The hose of a welding robot slides through an eye that stands off the forearm. This post carries the eye. z = 0 is the top of its base.
- Base: aluminium, 10 mm thick, with an M8 through thread. Nothing may stick out below.
- Eye: a boss with its underside at z = 81 and an M8 thread 11.2 mm deep. The eye's centre is at z = 112.
- The eye has to point along the arm once the post is tight, and stay so.
- Load: 100 N across the post at the eye's centre, again and again as the arm moves.
- Spatter, oil, no paint.
- 1,000 a year.

Bare metal among spatter and oil suggests stainless, and 303 cuts freely, so the post is turned from Ø12 bar with an M8 stud at each end.

The lower end bears most: 100 × 112 = 11,200 N·mm. The 6.4 mm undercut alone would see 435 MPa, so it mustn't work alone. The post is screwed home on its Ø12 shoulder, and about 5.3 kN of pull in the stud keeps that face closed under the load. The pull needs about 0.2 × 8 × 5.3 = 8.5 N·m. With a cross hole, that would put up to 1,350 MPa into a 4 mm bar pushed at one end, which bends a soft one before the joint is tight. So the shank has two flats for a 10 mm spanner, from z = 56 to 64. The load bends them with only 100 × 56 / 151 = 37 MPa. The stud is 10 mm long and ends flush with the base.

The upper end can't use a shoulder, because the eye must be turned into line. A lock nut on the M8 stud itself would need the shank to stop at z = 74. There the lever is 38 mm and the undercut would see 148 MPa. That is too much for a load that comes again and again and can reverse as the hose slides: the sharp corner about doubles it, to some 300 MPa, and 303 endures about 240. So the Ø12 shank stops at z = 70, an M10 × 1 thread goes on to z = 80, and the M8 stud to z = 91. That leaves 1 mm under the boss, where half a turn of the eye takes 0.6, and 9 mm of M8 thread in it.

The hose holder's designer is asked for an M10 × 1 lock nut, 5 mm thick, in place of the M8. It is tightened up against the Ø12 boss with 6 N·m, while the eye is held in line and a spanner holds the post. It then presses with about 6 / (0.2 × 10) = 3 kN. They touch on a narrow ring, Ø10.8 to 12, and 100 × 31 / 2.7 = 1,150 N would keep that closed under the load. The nut so leads the bending past the M8 stud, and the 8.8 mm root of the M10 thread sees most at its lower end, z = 70: 100 × 42 / 67 = 63 MPa. Even if the thread's notch trebles that, to about 190 MPa, it stays under the 240.

The part in build123d (millimetres):

```python
"""Post."""

import math
from collections import namedtuple
from build123d import *

LEAD = 0.5  # lead-in chamfer
PITCH = {2: 0.4, 2.5: 0.45, 3: 0.5, 4: 0.7, 5: 0.8, 6: 1, 8: 1.25, 10: 1, 12: 1, 14: 1.5}
HOLDER_HEIGHT = 172
SADDLE_WALL = 3
EYE_D = 32
BAND_BOSS = 12
POST_D = 12
POST_KEY = 10  # across the spanner flats
LOCK_NUT = 5
LOCK_THREAD = 10  # M10 x 1
POST_FOOT_H = 10
POST_FOOT_Y = 50


def corners(profile):
    """A profile's corners as (diameter, z). A third number in a corner chamfers it."""
    points = []
    for before, (d, z, *bevel), after in zip(profile[-1:] + profile, profile, profile[1:] + profile):
        if not bevel:
            points.append((d, z))
        for other in (before, after) if bevel else ():
            share = bevel[0] / math.hypot((other[0] - d) / 2, other[1] - z)
            points.append((d + (other[0] - d) * share, z + (other[1] - z) * share))
    return points


def half_section(profile, plane=Plane.XZ):
    with BuildSketch(plane) as sketch:
        add(Face(Wire.make_polygon([(d / 2, z) for d, z in corners(profile)])))
    return sketch.sketch


Holes = namedtuple("Holes", "name face places d depth how blind head sink", defaults=("drill", False, None, None))


def core_depth(holes):
    """How deep the tap drill's full diameter goes."""
    return holes.depth + 3 * PITCH[holes.d]


def drill(*groups):
    """Cuts groups of holes into the part that is being built."""
    for holes in groups:
        d, depth = holes.d, holes.depth
        mouth = [(d, 0)]
        if holes.head:
            mouth = [(holes.head[0], 0), (holes.head[0], -holes.head[1]), (d, -holes.head[1])]
        if holes.sink:
            mouth = [(holes.sink, 0), (d, (d - holes.sink) / 2)]
        floor = [(0, -depth)]
        if holes.blind and holes.how == "tap":
            core = d - PITCH[d]
            floor = [(core, -depth), (core, -core_depth(holes)), (0, -core_depth(holes) - 0.18 * core)]
        if holes.blind and holes.how == "ream":
            floor = [(d - 0.2, -depth), (d - 0.2, -depth - 0.6), (0, -depth - 0.6 - 0.18 * (d - 0.2))]
        outline = Wire.make_polygon([(across / 2, 0, z) for across, z in [(0, 0), *mouth, (d, -depth), *floor]])
        with Locations(*[holes.face.location * Pos(*place) for place in holes.places]):
            add(Solid.revolve(Face(outline), 360, Axis.Z), mode=Mode.SUBTRACT)


def turned(profile, *holes):
    """A round piece: its half section revolved, then drilled."""
    with BuildPart() as piece:
        revolve(half_section(profile), Axis.Z)
        drill(*holes)
    return piece.part


POST_Y = POST_FOOT_Y + POST_FOOT_H
POST_SPAN = HOLDER_HEIGHT - POST_Y - EYE_D / 2 - SADDLE_WALL - BAND_BOSS  # from the foot to the eye's boss
POST_TOP = POST_SPAN - 1  # of the lock nut's thread; leaves room to turn the eye into line
POST_L, POST_STUD = POST_TOP - 2 * LOCK_NUT, BAND_BOSS - 2


def post_profile():
    """It is screwed home on its lower shoulder; the eye is turned into line and locked by a nut, which leads the bending past the upper stud."""
    end = lambda stud, across: [(0, -stud), (8, -stud, 0.8), (8, -2), (6.4, -2), (6.4, 0), (across, 0, LEAD)]
    upper = [(d, POST_TOP - z, *bevel) for d, z, *bevel in end(POST_SPAN - POST_TOP + POST_STUD, LOCK_THREAD)[::-1]]
    return end(POST_STUD, POST_D) + [(POST_D, POST_L, LEAD), (LOCK_THREAD, POST_L)] + upper


def make_post():
    with BuildPart() as piece:
        add(turned(post_profile()))
        with Locations(*[(0, side * (POST_KEY + POST_D) / 2, POST_L - 10) for side in (-1, 1)]):  # spanner flats
            Box(POST_D, POST_D, 8, mode=Mode.SUBTRACT)
    return piece.part


result = make_post()
```
